This is the upper face of a heated tube block, the one the user sees and wipes. Datum: the centre of the block's jacket in plan, at the height of the core's underside; y to the rear.
- Aluminium core: top at z 34, 106 × 70 mm, centred at y −2. It has 24 wells, 6 × 4 at 18 mm pitch, for tubes 10.8 mm across with 13 mm rims.
- Six 3.4 mm holes rise through the core at x 0 and ±36, y −20 and 16. They open into 7 mm bores above z 26; below, their screw seats are at z 23.
- A 1.5 mm foam sheet on the core must be squeezed by a third.
- A plastic jacket, 2 mm thick, lies on the core's ledge with its top at z 31. This part must hold it down there, within 3 mm of the core's top. The jacket's top edge is 142.7 × 115.7 mm, with a notch in the rear for the block's handle, 64 mm wide at its mouth and 39 mm at its floor, y 41.3. This part carries that outline on upward, leaning in by 3°.
- A lid closes above at z 44, with its walls 0.3 mm outside this part's.
- 0 to 105 °C, spills, ethanol; 2,000 a year.

The face should show no screws, so they come from below. Glass-filled PBT takes the heat and holds a thread-forming screw. Everything on the underside draws one way from a simple mould.

Walls are 2 mm, with the top at z 37 and its underside at z 35. That leaves 1 mm for the 1.5 mm foam, the squeeze asked for, so a spill cannot creep between the wells.

Six bosses, 6.5 mm across, go down into the core's bores and stand on their floors at z 26. They fix the height, however hard the 2.9 mm screws are driven. A rib round the core's top reaches down to z 31 and traps the jacket on the ledge.

The tube holes are 11.3 mm, slightly wider than a well, so that the core guides the tube. That is only 0.1 mm all round, and the screws have 0.25 mm of play each way in the core's holes, so stepped plugs in two far wells must centre the part while the screws are driven. The tube holes' edges are bevelled to 12.3 mm, still under the rim. Warp has to be checked on first mouldings.

The model, in FreeCAD:

```python
"""Block top."""

import math
import FreeCAD as App
import Part
from FreeCAD import Vector

PLATE_W = 112
SKIN, JACKET_W, JACKET_L, JACKET_R = 2, 149, 122, 15
LEDGE_Z = 24
STEP_Z = 31
TOP_Z = 37
NOTCH_Y, NOTCH_MOUTH, NOTCH_FLOOR, NOTCH_R = 44.5, 61, 36, 9
STEP_INSET = 2.8
STEP_DRAFT = 3
WELL_Y, WELL_PITCH = -2, 18
WELLS = [(WELL_PITCH * (i - 2.5), WELL_Y + WELL_PITCH * (j - 1.5)) for j in range(4) for i in range(6)]
WELL_D = 11.1
CORE_L = 76
CORE_R = 4
CORE_LEDGE = 3
BOSS_Z = 26
BOSSES = [(x, WELL_Y + y) for x in (-36, 0, 36) for y in (-18, 18)]


def tan(angle):
    return math.tan(math.radians(angle))


def rod(x, y, d, z0, z1, draft=0):
    """A round boss or hole, d across at z0, that narrows toward z1."""
    height = abs(z1 - z0)
    base, axis = Vector(x, y, z0), Vector(0, 0, z1 - z0)
    if draft:
        return Part.makeCone(d / 2, d / 2 - height * tan(draft), height, base, axis)
    return Part.makeCylinder(d / 2, height, base, axis)


def outline(corners, inset, z):
    """Wire at z through counterclockwise corners (x, y, radius), moved inward by inset."""
    points = [Vector(x, y, z) for x, y, r in corners]
    arcs = []
    for i, (x, y, r) in enumerate(corners):
        p = points[i]
        d1 = (p - points[i - 1]).normalize()
        d2 = (points[(i + 1) % len(points)] - p).normalize()
        n1, n2 = Vector(-d1.y, d1.x, 0), Vector(-d2.y, d2.x, 0)
        side = 1 if d1.cross(d2).z > 0 else -1  # -1 at an inside corner
        t = r * math.tan(d1.getAngle(d2) / 2)
        start, end = p - d1 * t, p + d2 * t
        center = start + n1 * (side * r)
        middle = center - (n1 + n2).normalize() * (side * r - inset)
        arcs.append((start + n1 * inset, middle, end + n2 * inset))
    edges = []
    for i, (start, middle, end) in enumerate(arcs):
        edges.append(Part.Arc(start, middle, end).toShape())
        edges.append(Part.LineSegment(end, arcs[(i + 1) % len(arcs)][0]).toShape())
    return Part.Wire(edges)


def pad(corners, z0, z1, draft, inset=0):
    """The outline, laid at z0 and extruded to z1, toward which it narrows."""
    end_inset = inset + abs(z1 - z0) * tan(draft)
    return Part.makeLoft([outline(corners, inset, z0), outline(corners, end_inset, z1)], True, True)


def rounded(w, l, r, y=0):
    return [(w / 2, y - l / 2, r), (w / 2, y + l / 2, r), (-w / 2, y + l / 2, r), (-w / 2, y - l / 2, r)]


def notched():
    """Outline of block and lid, with the notch for the handle."""
    x, y = JACKET_W / 2, JACKET_L / 2
    half = [
        (x, -y, JACKET_R),
        (x, y, JACKET_R),
        (NOTCH_MOUTH / 2, y, NOTCH_R),
        (NOTCH_FLOOR / 2, NOTCH_Y, NOTCH_R),
    ]
    return half + [(-u, v, r) for u, v, r in half[::-1]]


def core_step(grow=0):
    """The core's top, which passes through the jacket."""
    inset = 2 * (CORE_LEDGE - grow)
    return rounded(PLATE_W - inset, CORE_L - inset, CORE_R + grow, y=WELL_Y)


def well_cover_body(inset=0):
    top = TOP_Z - inset
    step_inset = STEP_INSET + (STEP_Z - LEDGE_Z) * tan(STEP_DRAFT) + inset
    body = pad(notched(), STEP_Z, top, STEP_DRAFT, step_inset)
    return body.makeFillet(0.8, [e for e in body.Edges if e.CenterOfMass.z > top - 0.01])


under = TOP_Z - SKIN
cover = well_cover_body().cut(well_cover_body(SKIN))

# a rib that holds the jacket on the core's ledge
rib = pad(core_step(2.4), under, STEP_Z, draft=1).cut(pad(core_step(1.1), STEP_Z, under, draft=1))

bosses = [rod(x, y, 6.5, under, BOSS_Z, draft=1).cut(rod(x, y, 2.4, BOSS_Z, under)) for x, y in BOSSES]
cover = cover.multiFuse([rib] + bosses).removeSplitter()

hole_d, sink_d = WELL_D + 0.2, WELL_D + 1.2
holes = []
for x, y in WELLS:
    holes.append(rod(x, y, hole_d, TOP_Z, under))
    holes.append(rod(x, y, sink_d, TOP_Z, TOP_Z - (sink_d - hole_d) / 2, draft=45))

result = cover.cut(holes).removeSplitter()
Part.show(result)
```
